A welded frame of square tube carries a robot arm; this part closes one long side of it. Datum: the middle of that side, at the cabinet's top surface.

- The frame's outer faces are flush. Its opening is 462 mm wide and 382 mm high.
- M8 rivet nuts sit flush in the frame at x = −224, 0 and 224, 20.95 mm down, and at x = ±190, 440.95 mm down.
- The top sheet overhangs this part; its underside is 1.9 mm down.
- The end sheets' inner faces stand at x = ±269.1 mm.
- The lower rail ends 460 mm down, and nothing should hang below it.
- It carries none of the arm's load. A knee pushing with 100 N at the middle should dent it by less than 3 mm.
- Dry rooms, people close by, 3,000 a year.

This is a flat cover, so it is laser-cut from DC01 steel and powder coated, with no folds. The frame backs it on all four sides, and thickness alone sets how far it gives. At 1.9 mm, 100 N at the middle of the opening bends it by about 1.5 mm. At 1.2 mm it would be only a quarter as stiff in bending, and come close to the limit.

The sheet is 537.6 by 457.7 mm. That leaves 0.3 mm to each end sheet and 0.4 mm under the top sheet, enough for the coating and a narrow, even seam. Its lower edge is level with the rail. Five 9 mm holes take the M8 screws with 0.5 mm of play all round, which absorbs the scatter of a welded frame. The edges are within reach of hands, so they are broken by 0.3 mm before coating.

The model, in build123d:

```python
"""Side sheet."""

from build123d import *

CLEAR = {2: 2.4, 2.5: 2.9, 3: 3.4, 4: 4.5, 5: 5.5, 6: 6.6, 8: 9, 10: 12}
SEAM = 0.4
EDGE_BREAK = 0.3
SHEET = 1.9
CABINET_X = (-286, 256)
SKIRT_END = -460
CABINET_MID = sum(CABINET_X) / 2
TOP_SCREW_X = (-224, 0, 224)
TUBE = 38.1
RAIL_HALF = CABINET_X[1] - CABINET_MID - SHEET
RAIL_Z = -SHEET - TUBE / 2
LOW_Z = SKIRT_END + TUBE / 2
SIDE_SPOTS = [*((x, RAIL_Z) for x in TOP_SCREW_X), (-190, LOW_Z), (190, LOW_Z)]


def rod(d, start, end, plane=Plane.XY, spots=((0, 0),), mode=Mode.ADD):
    """A cylinder, or one at each spot, from start to end along the plane's normal."""
    add([plane * Solid.make_cylinder(d / 2, abs(end - start), Plane((x, y, min(start, end)))) for x, y in spots], mode=mode)


def bore(d, start, end, plane=Plane.XY, spots=((0, 0),)):
    rod(d, start, end, plane, spots, Mode.SUBTRACT)


def slab(x0, x1, y0, y1, z0, z1):
    return Solid.make_box(x1 - x0, y1 - y0, z1 - z0, Plane((x0, y0, z0)))


def brush_edges(sheet):
    across = sheet.edges().filter_by(lambda e: abs(e.length - SHEET) < 0.001)
    chamfer([e for face in sheet.faces() if any(e in across for e in face.edges()) for e in face.edges() - across], EDGE_BREAK)


with BuildPart() as sheet:
    add(slab(-RAIL_HALF + 0.3, RAIL_HALF - 0.3, SKIRT_END, -SHEET - SEAM, 0, SHEET))
    brush_edges(sheet)
    bore(CLEAR[8], 0, SHEET, spots=SIDE_SPOTS)

result = sheet.part
```
